An infrared receiver on a toy robot's head must see a 940 nm remote from every side at 4 m, under a cover that survives a 110 N press on its top for 10 s. The cover stands in a panel's round hole, 27.2 mm across and 3.7 tall, whose lower face is a flat ring at z = 38.4 above the head's centre, 31 across, reached from below. The receiver is 6 wide (x) and 7 deep, sits from z = 41 to 44.6 with a round lens up to 46.2, and has to be held by this cover; 100,000 a year are wanted.

A round dome looks the same from every side, so the receiver has no blind direction. Translucent blue polycarbonate passes near infrared, hides the receiver and takes knocks that would crack polystyrene.

The wall is 1.3 mm. The skirt is 27 across, and the top reaches z = 48, which leaves 0.5 between the inside and the receiver's lens. The curved top carries a press round to the skirt better than a flat one.

The dome goes in from below, and a flange 1.8 wide and 1.2 thick stops under the ring. A child can't pull it out. A press pushes the other way, so the dome is cemented. The skirt alone bonds over π x 27 x 3.7 = 314 mm², and 110 N is 0.35 MPa there.

Two ribs inside, 6.1 apart, take the receiver between them for a drop of cement. All of it draws straight along the axis, so the mould needs no slides.

The part in build123d (millimetres):

```python
"""Dome. Lets the infrared in from all sides; the receiver is cemented between its two ribs."""

import math
from build123d import *

DRAFT = math.tan(math.radians(0.7))
DOME_R, DOME_SEAT, DOME_TOP = 13.5, 38.4, 48
RECEIVER_Z = 41


def outline(points, radius=0):
    face = Face(Wire.make_polygon(points))
    return face.fillet_2d(radius, face.vertices()) if radius else face


def both_sides(points):
    """The right half of an outline, and its mirror image."""
    return [*points, *((-x, y) for x, y in points[::-1] if x)]


def rib(at, length, width, z0, z1, draft=DRAFT, radius=0):
    """A rectangle on the plane, length by width at z0, growing by its draft toward z1."""
    ends = [(z0, 0), (z1, draft * abs(z1 - z0))]
    faces = [Pos(0, 0, z) * outline(both_sides([(length / 2 + more, -width / 2 - more), (length / 2 + more, width / 2 + more)]), radius and radius + more) for z, more in ends]
    return at * Solid.make_loft([face.outer_wire() for face in faces], ruled=True)


skirt, thick = 42.3, 1.3
with BuildPart() as dome:
    with BuildSketch(Plane.XZ):
        with BuildLine():
            Polyline((DOME_R - 0.05, skirt), (DOME_R, DOME_SEAT), (DOME_R + 1.8, DOME_SEAT), (DOME_R + 1.8, DOME_SEAT - 1.2), (DOME_R - thick, DOME_SEAT - 1.2), (DOME_R - thick - 0.1, skirt - 0.2))
            Spline((DOME_R - 0.05, skirt), (9, DOME_TOP - 1.8), (0, DOME_TOP), tangents=[(-0.3, 1), (-1, 0)])
            Spline((DOME_R - thick - 0.1, skirt - 0.2), (8.5, DOME_TOP - 1.8 - thick), (0, DOME_TOP - thick), tangents=[(-0.3, 1), (-1, 0)])
            Line((0, DOME_TOP), (0, DOME_TOP - thick))
        make_face()
    revolve(axis=Axis.Z)
    add([rib(Plane((s * 3.7, 0, 0)), 1.3, 6, RECEIVER_Z + 0.5, DOME_TOP - 1) for s in (1, -1)])

result = dome.part
```
